The fork at the end of a welding robot's forearm carries the bend axis and the gears that drive the last two axes.

Datum: wrist centre; x forward, y left (the bend axis), z up.
- Forearm: face x = −358, 84 mm centring ring, twelve M10 on 206.
- Bend reducer, right: seat y = −82, 160 mm spigot, twelve M8 on 174.
- Opposite bearing, left: 150 mm outside, y = 67 to 83; in the same bore a shaft seal, y = 58 to 65.5.
- Gear cartridges, 80 mm, four M5 on 92: at x = −270 from the right, seat y = −100; at x = −180 from the left, seat y = 64.
- Drive shaft along x in a 44 mm bearing, x = −134 to −122, held by a cap at x = −122 with four M4 on 56.
- Gear covers close both sides, at y = −100 (twelve M5, two 6 mm dowels) and 104 (eight M5).
- Idler gears: left, on a 12 mm pin at x = −90, seat y = 82; right, on a bridge at y = −100 with four M6 and two 6 mm dowels.
- Zero gauge of the bend axis: 6 mm pin from above, at x = 0, y = −78.
- The housing in the fork swings ±120°; its shoulder passes 117 from the bend axis.
- Peak torque: 2.9 kN m about x, 2.5 about y.
- Grease inside; 400 a year.

This part hangs at the far end of the arm, so it is aluminium: A356, sand cast and aged to T6 by the foundry. Mould halves part on the plane of the axes. One core forms the shaft tunnel and one the outside of each fork arm.

Both arms carry the bend axis, the reducer on the right and the bearing on the left, so neither takes the load alone. The right arm's round head has a radius of 114 mm, inside the 117 mm at which the swinging shoulder passes.

The arms run back at the sides of the rear flange, so its twelve M10 screws stand in two groups, above and below. At 45 kN each they hold 12 × 45 × 0.12 × 0.103 = 6.7 kN m by friction, against 2.9. The flange is machined to 14 mm behind, for flat screw seats. Hardened 20 mm washers go under the heads and keep the pressure on the aluminium to 205 MPa; bare heads would press it at 420, sink in and lose their preload.

Each cartridge bore is cut from its own side, square to the tunnel, because the bevel gears mesh where those axes cross.

The part in FreeCAD (millimetres):

```python
"""Wrist body."""

import math
import FreeCAD as App
import Part
from FreeCAD import Vector

FOREARM = 1230
J5_FACE_Y = -46
WRIST_JOINT_X = 872
J5_LAY_X, J6_LAY_X = -270, -180  # cross shafts behind the wrist centre
DRAFT = 1.5  # degrees
STOCK = 3  # on cast faces that are machined
LEAD = 0.5  # lead-in chamfers
PLAY = 0.1  # over size, in large seats that an end mill cuts for bought units
ZERO_FORK = 6
PITCH = {3: 0.5, 4: 0.7, 5: 0.8, 6: 1, 8: 1.25, 10: 1.5, 12: 1.75, 16: 2, 20: 2.5}
CLEAR = {3: 3.4, 4: 4.5, 5: 5.5, 6: 6.6, 8: 9, 10: 11, 12: 13.5, 16: 17.5, 20: 22}
DRILL_POINT = 0.18  # length of a 140 degree point, in diameters
X, Y, Z = (1, 0, 0), (0, 1, 0), (0, 0, 1)
CENTRE = [(0, 0)]


def polar(radius, degrees, centre=(0, 0)):
    return centre[0] + radius * math.cos(math.radians(degrees)), centre[1] + radius * math.sin(math.radians(degrees))


def circle_of(diameter, angles, centre=(0, 0), first=0):
    """Places on a bolt circle: a number of them, or a list of angles."""
    angles = [first + 360 * k / angles for k in range(angles)] if isinstance(angles, int) else angles
    return [polar(diameter / 2, a, centre) for a in angles]


def grid(us, vs):
    return [(u, v) for u in us for v in vs]


def point(axis, at, w):
    return Vector(*{X: (w, at[0], at[1]), Y: (at[0], w, at[1]), Z: (at[0], at[1], w)}[axis])


def oblong(u0, u1, v0, v1, radius=0):
    return [(u0, v0, radius), (u1, v0, radius), (u1, v1, radius), (u0, v1, radius)]


def both_sides(half):
    return [*half, *[(c[0], -c[1], *c[2:]) for c in reversed(half) if c[1]]]


def bends(corners):
    """For each corner: the corner, the ways in and out, its radius and the angle that it turns left."""
    for before, corner, after in zip([corners[-1], *corners], corners, [*corners[1:], corners[0]]):
        here = Vector(*corner[:2])
        into, out = (here - Vector(*before[:2])).normalize(), (Vector(*after[:2]) - here).normalize()
        yield here, into, out, corner[2] if len(corner) > 2 else 0, math.atan2(into.cross(out).z, into.dot(out))


def grown(corners, by):
    """The outline moved outward all round."""
    hand = math.copysign(1, sum(turn for *_, turn in bends(corners)))
    result = []
    for here, into, out, radius, turn in bends(corners):
        moved = here + (into + out).normalize().cross(Vector(*Z)) * (hand * by / math.cos(turn / 2))
        result.append((moved.x, moved.y, radius and max(radius + by * hand * math.copysign(1, turn), 1)))
    return result


def arcs(corners):
    """Start, middle and end of the rounding at each corner. Roundings that would overlap just meet."""
    rounds = list(bends(corners))
    wanted = [radius * math.tan(abs(turn) / 2) for *_, radius, turn in rounds]
    share = [(rounds[k][0] - rounds[k - 1][0]).Length / max(wanted[k] + wanted[k - 1], 1e-9) for k in range(len(rounds))]
    for k, (here, into, out, radius, turn) in enumerate(rounds):
        radius *= min(1, share[k], share[(k + 1) % len(rounds)])
        reach = radius * math.tan(abs(turn) / 2)
        rise = (out - into).normalize() * (radius / math.cos(turn / 2) - radius) if reach else Vector()
        yield here - into * reach, here + rise, here + out * reach


def outline(corners, place):
    """The closed wire through the rounded corners, each flat point put in space by place."""
    rounds = [[place(p) for p in rounding] for rounding in arcs(corners)]
    edges = []
    for (start, middle, end), following in zip(rounds, [*rounds[1:], rounds[0]]):
        if (end - start).Length > 1e-6:
            edges.append(Part.Arc(start, middle, end).toShape())
        if (following[0] - end).Length > 1e-6:
            edges.append(Part.LineSegment(end, following[0]).toShape())
    return Part.Wire(edges)


def slab(corners, axis, w0, w1):
    face = Part.Face(outline(corners, lambda p: point(axis, p, w0)))
    return face.extrude(Vector(*axis) * (w1 - w0))


def rod(diameter, axis, w0, w1, at=(0, 0)):
    return Part.makeCylinder(diameter / 2, abs(w1 - w0), point(axis, at, min(w0, w1)), Vector(*axis))


def turned(profile, axis=Z, at=(0, 0)):
    half = [(c[0] / 2, *c[1:]) for c in profile]
    face = Part.Face(outline(half, lambda p: point(axis, (at[0] + p.x, at[1]), p.y)))
    return face.revolve(point(axis, at, 0), Vector(*axis), 360)


def lofted(sections, axis):
    wires = [outline(corners, lambda p, w=w: point(axis, p, w)) for w, corners in sections]
    return Part.makeLoft(wires, True, True)


def parted(corners, axis, reach):
    """A cast block: full size at the parting, and drawn in both ways from it."""
    ends = grown(corners, -reach * math.tan(math.radians(DRAFT)))
    return lofted([(-reach, ends), (0, corners), (reach, ends)], axis)


class Cut:
    def __init__(self, kind, size, axis, start, end, at=CENTRE):
        self.kind, self.size, self.axis = kind, size, axis
        self.start, self.end, self.at = start, end, at


def thread_pitch(cut):
    return 1 if cut.kind == "port" else PITCH[cut.size]


def cut_profile(cut):
    """The turned shape that a round cut takes away."""
    d, way = cut.size, math.copysign(1, cut.end - cut.start)
    if cut.kind in ("tap", "port"):
        core, floor = d - thread_pitch(cut), cut.end + way * 2 * thread_pitch(cut)
        return [(0, cut.start), (d, cut.start), (d, cut.end), (core, cut.end), (core, floor), (0, floor + way * core * DRILL_POINT)]
    if cut.kind == "ream":
        core, floor = d - 0.2, cut.end + way * 0.5
        return [(0, cut.start), (d, cut.start), (d, cut.end), (core, cut.end), (core, floor), (0, floor + way * core * DRILL_POINT)]
    if cut.kind == "bore":
        return [(0, cut.start), (d + 2 * LEAD, cut.start), (d, cut.start + way * LEAD), (d, cut.end), (0, cut.end)]
    return [(0, cut.start), (d, cut.start), (d, cut.end), (0, cut.end + way * d * DRILL_POINT * (cut.kind == "drill"))]


def machine(body, cuts):
    for cut in cuts:
        if isinstance(cut.size, list):
            body = body.cut(slab(cut.size, cut.axis, cut.start, cut.end))
        else:
            body = body.cut([turned(cut_profile(cut), cut.axis, p) for p in cut.at])
    return body.removeSplitter()


REDUCER_BODY = 160
REDUCER_FLANGE_Z = 36
REDUCER_CASE_BOLTS = (174, 12)


def case_bolts(diameter, count, centre=(0, 0)):
    return circle_of(diameter, count, centre, 180 / count)


WRIST_FLANGE_D, WRIST_BORE = 236, 84
WRIST_SCREW_ANGLES = [side * a for side in (1, -1) for a in (52, 67, 82, 98, 113, 128)]
WRIST_SCREWS = circle_of(206, WRIST_SCREW_ANGLES)


def keyhole(tail, half, radius):
    """The side view of a fork arm: a bar from x = tail, with a round head on the J5 axis."""
    slope = math.acos((half + 22) / (radius + 20))
    neck = (radius - half * math.cos(slope)) / math.sin(slope)
    return both_sides([(radius, radius, radius), (-radius * math.tan(slope / 2), radius, radius), (-neck, half, 20), (tail, half, half - 12)])


WRIST_BACK_X = WRIST_JOINT_X - FOREARM
RIGHT_ARM_Y, LEFT_ARM_Y = (-66, -100), (70, 104)
RIGHT_ARM, LEFT_ARM = keyhole(-336, 72, 114), keyhole(-252, 72, 94)
RIGHT_COVER_SCREWS = grid((-274, -198, -122), (-66, 66)) + circle_of(216, (-110, -65, -22, 22, 65, 110))
LEFT_COVER_SCREWS = grid((-200, -110), (-66, 66)) + circle_of(176, (-90, -30, 30, 90))
LEFT_IDLERS = [(-90, 0)]
BRIDGE_SCREWS = grid((-122, -160), (-22, 22))
BRIDGE_DOWELS, COVER_DOWELS = [(-106, -8), (-191, 24)], [(108, 0), (-236, 66)]
CARTRIDGE_D = 80
CARTRIDGE_CIRCLE = 92
CARTRIDGE_FLANGE = 102
CARTRIDGE_SEAT = 64
JOURNAL_Y = 55
NOSE_X, NOSE_BEARING_X, NOSE_SCREWS = -122, -134, circle_of(56, 4, first=45)
J5_SEAT_Y = J5_FACE_Y - REDUCER_FLANGE_Z
WRIST_BODY_CUTS = [
    Cut("mill", 260, X, WRIST_BACK_X - STOCK, WRIST_BACK_X),
    Cut("bore", WRIST_BORE, X, WRIST_BACK_X, WRIST_BACK_X + 18),
    Cut("mill", 80, X, WRIST_BACK_X + 18, WRIST_BACK_X + 26),
    Cut("mill", 82, X, NOSE_X + STOCK, NOSE_X),
    Cut("bore", 44, X, NOSE_X, NOSE_BEARING_X),  # bearing 60/22, which locates the J6 shaft
    Cut("mill", 38, X, NOSE_BEARING_X, -141),
    Cut("tap", 4, X, NOSE_X, NOSE_X - 10, NOSE_SCREWS),
    Cut("drill", CLEAR[10], X, WRIST_BACK_X, WRIST_BACK_X + 15, WRIST_SCREWS),
    Cut("back", 80, X, WRIST_BACK_X + 14, WRIST_BACK_X + 22, circle_of(265, WRIST_SCREW_ANGLES)),
    Cut("mill", grown(RIGHT_ARM, 2), Y, -WRIST_FLANGE_D / 2 - 1, RIGHT_ARM_Y[1]),
    Cut("mill", 190, Y, RIGHT_ARM_Y[1], J5_SEAT_Y),
    Cut("bore", REDUCER_BODY + PLAY, Y, J5_SEAT_Y, RIGHT_ARM_Y[0] + 1),
    Cut("bore", CARTRIDGE_D, Y, RIGHT_ARM_Y[1], -15, [(J5_LAY_X, 0)]),
    Cut("tap", 8, Y, J5_SEAT_Y, RIGHT_ARM_Y[0] + 3, case_bolts(*REDUCER_CASE_BOLTS)),
    Cut("tap", 5, Y, RIGHT_ARM_Y[1], RIGHT_ARM_Y[1] + 12, RIGHT_COVER_SCREWS + circle_of(CARTRIDGE_CIRCLE, 4, (J5_LAY_X, 0), 45)),
    Cut("tap", 6, Y, RIGHT_ARM_Y[1], RIGHT_ARM_Y[1] + 16, BRIDGE_SCREWS),
    Cut("ream", 6, Y, RIGHT_ARM_Y[1], RIGHT_ARM_Y[1] + 10, BRIDGE_DOWELS + COVER_DOWELS),
    Cut("mill", grown(LEFT_ARM, 4), Y, LEFT_ARM_Y[1] + STOCK, LEFT_ARM_Y[1]),
    Cut("mill", keyhole(-234, 54, 70), Y, LEFT_ARM_Y[1], 82),
    Cut("bore", 150, Y, LEFT_ARM_Y[1], JOURNAL_Y),
    Cut("mill", CARTRIDGE_FLANGE + 2, Y, 82, CARTRIDGE_SEAT, [(J6_LAY_X, 0)]),
    Cut("bore", CARTRIDGE_D, Y, CARTRIDGE_SEAT, 15, [(J6_LAY_X, 0)]),
    Cut("tap", 5, Y, LEFT_ARM_Y[1], LEFT_ARM_Y[1] - 12, LEFT_COVER_SCREWS),
    Cut("tap", 5, Y, CARTRIDGE_SEAT, CARTRIDGE_SEAT - 12, circle_of(CARTRIDGE_CIRCLE, 4, (J6_LAY_X, 0), 45)),
    Cut("ream", 12, Y, 82, 75, LEFT_IDLERS)]
WRIST_ZERO = Cut("ream", ZERO_FORK, Z, 114, 106, [(0, -78)])


def wrist_body_casting():
    right = slab(RIGHT_ARM, Y, RIGHT_ARM_Y[0], RIGHT_ARM_Y[1] - STOCK)
    right = right.fuse(slab(oblong(WRIST_BACK_X, J5_LAY_X, -56, 56), Y, RIGHT_ARM_Y[0], RIGHT_ARM_Y[1] + 1))
    wrist = right.common(parted(oblong(-400, 200, -200, RIGHT_ARM_Y[0]), Z, 120))

    left = slab(LEFT_ARM, Y, LEFT_ARM_Y[0], LEFT_ARM_Y[1] + STOCK)
    left = left.common(parted(oblong(-400, 200, LEFT_ARM_Y[0], 200), Z, 120))
    journal = rod(166, Y, JOURNAL_Y + 2, 80)
    journal = journal.common(parted(oblong(-400, 200, JOURNAL_Y + 2, 200), Z, 120))

    flange = rod(WRIST_FLANGE_D, X, WRIST_BACK_X - STOCK, WRIST_BACK_X + 30)
    flange = flange.common(parted(oblong(-400, WRIST_BACK_X + 21, -200, 200), Z, 120))

    neck = turned([(0, WRIST_BACK_X + 17), (180, WRIST_BACK_X + 17), (140, -285, 60), (106, -190, 100), (104, -130, 14), (72, NOSE_X + STOCK, 4), (0, NOSE_X + STOCK)], X)
    right_root = lofted([(-72, oblong(-340, -185, -60, 60, 59)), (0, oblong(-340, -170, -50, 50, 49))], Y)
    left_root = lofted([(0, oblong(-340, -131, -49, 49, 48)), (74, oblong(-340, -120, -60, 60, 59)), (92, oblong(-340, -200, -40, 40, 39))], Y)
    for piece in (left, journal, flange, neck, right_root, left_root):
        wrist = wrist.fuse(piece).removeSplitter()

    hollows = [
        turned([(0, -380), (78, -380), (78, WRIST_BACK_X + 24), (86, WRIST_BACK_X + 24), (86, -139, 6), (0, -139)], X),
        rod(CARTRIDGE_D - 2 * STOCK, Y, -110, 0, (J5_LAY_X, 0)),
        rod(CARTRIDGE_D - 2 * STOCK, Y, 0, 110, (J6_LAY_X, 0)),
        rod(REDUCER_BODY - 2 * STOCK, Y, -110, 0),
        rod(150 - 2 * STOCK, Y, 0, 110),
        rod(32, X, -145, -110),
        slab(keyhole(-231, 51, 67), Y, 85, 110)]
    for hollow in hollows:
        wrist = wrist.cut(hollow)
    return wrist.removeSplitter()


result = machine(wrist_body_casting(), WRIST_BODY_CUTS + [WRIST_ZERO])
Part.show(result)
```
